- Carries a safety laser scanner at either end of a low vehicle; one piece for both ends.
- Datum: the top of the steel floor plate, on the centre line. The plate may be tapped.
- Scanner: 250 g, base 60 × 60 mm, four M3 threads on 44 × 44. Its window begins 57 mm above its base and must look over a body ledge 142 mm above the datum.
- At the rear a charging block stands right under the scanner, 60 mm wide and 74 high, and reaches through fore and aft.
- Other units stand 71 mm to either side of the centre line.
- Bumps of up to 5 g; the beam must not tilt.
- 600 a year.

The charging block rules out a post in the middle, so the bracket is a bridge. Inside it is 70 mm wide and 87 high, which leaves 5 mm beside the block and 13 above it, 10 under the screw heads. The front end doesn't need the tunnel but takes the same piece.

Its top is 90 mm above the floor plate, so the scanner's window begins at 147, 5 mm above the ledge. The feet end 62 mm from the middle, 9 short of the neighbouring units.

I bend it from 60 × 3 mm flat bar in S235. The bar is as wide as the scanner, so its long edges need no cutting. Four bends make the top hat, and the holes are drilled afterwards, which keeps the scanner's pattern free of bending errors. A 5 g bump on 250 g is 12 N. Sideways the bracket gives some 700 N/mm, so it moves about 0.02 mm. Four M4 screws hold the feet. Zinc plating finishes it.

CAD program (FreeCAD, mm):

```python
"""Scanner bracket. z = 0 is the ground, 30 mm below the top of the floor plate; X runs across the vehicle."""

import math
import FreeCAD as App
import Part
from FreeCAD import Vector

SCANNER_Z = 120
SCANNER_PITCH = 44
FLOOR_Z, FLOOR_T = 22, 8
BED = FLOOR_Z + FLOOR_T
HAT_T = 3
CLEAR = {3: 3.4, 4: 4.5, 5: 5.5, 6: 6.6, 8: 9, 10: 11}
SIDES = (1, -1)


def polar(r, angle, centre=(0, 0)):
    return (centre[0] + r * math.cos(math.radians(angle)), centre[1] + r * math.sin(math.radians(angle)))


def corners(length, width, centre=(0, 0)):
    return [(centre[0] + sx * length / 2, centre[1] + sy * width / 2) for sx in SIDES for sy in SIDES]


def xz(point):
    return Vector(point[0], 0, point[1])


def trace(path, left=0):
    """The edges of a path (start, heading, moves), shifted to its left. A move is a length, or (angle, radius)."""
    here, heading, moves = path
    edges = []
    for move in moves:
        start = polar(left, heading + 90, here)
        if isinstance(move, tuple):
            angle, radius = move
            side = math.copysign(90, angle)
            centre = polar(radius, heading + side, here)
            middle = polar(left, heading + angle / 2 + 90, polar(radius, heading + angle / 2 - side, centre))
            heading += angle
            here = polar(radius, heading - side, centre)
            end = polar(left, heading + 90, here)
            edges.append(Part.Arc(xz(start), xz(middle), xz(end)).toShape())
        else:
            here = polar(move, heading, here)
            end = polar(left, heading + 90, here)
            edges.append(Part.LineSegment(xz(start), xz(end)).toShape())
    return edges


def strip(path, thickness):
    """The section of bent sheet that lies on the left of a path."""
    a, b = trace(path), trace(path, thickness)
    first, last = [Part.LineSegment(a[i].Vertexes[i].Point, b[i].Vertexes[i].Point).toShape() for i in (0, -1)]
    return Part.Face(Part.Wire(a + [last] + b[::-1] + [first]))


def hat_path(width, bottom, top, foot, t):
    """A top-hat section, `width` inside, whose feet end at +-foot."""
    r = 1.25 * t
    run, leg = foot - width / 2 - t - r, top - bottom - 2 * (r + t)
    return (-foot, bottom), 0, [run, (90, r + t), leg, (-90, r), width - 2 * r, (-90, r), leg, (90, r + t), run]


def holes(points, d):
    return [Part.makeCylinder(d / 2, SCANNER_Z + 10, Vector(x, y, 0)) for x, y in points]


def bent(path, thickness, width):
    """Sheet that follows a path in the XZ plane, centred in Y."""
    section = strip(path, thickness).translated(Vector(0, -width / 2, 0))
    return section.extrude(Vector(0, width, 0))


SCANNER_FEET = corners(36, 108)
SCANNER_PATH = hat_path(70, BED, SCANNER_Z, 62, HAT_T)
SCANNER_W = 60

part = bent(SCANNER_PATH, HAT_T, SCANNER_W)
part = part.cut(holes([(y, x) for x, y in SCANNER_FEET], CLEAR[4]))
part = part.cut(holes(corners(SCANNER_PITCH, SCANNER_PITCH), CLEAR[3]))

result = part
Part.show(result)
```
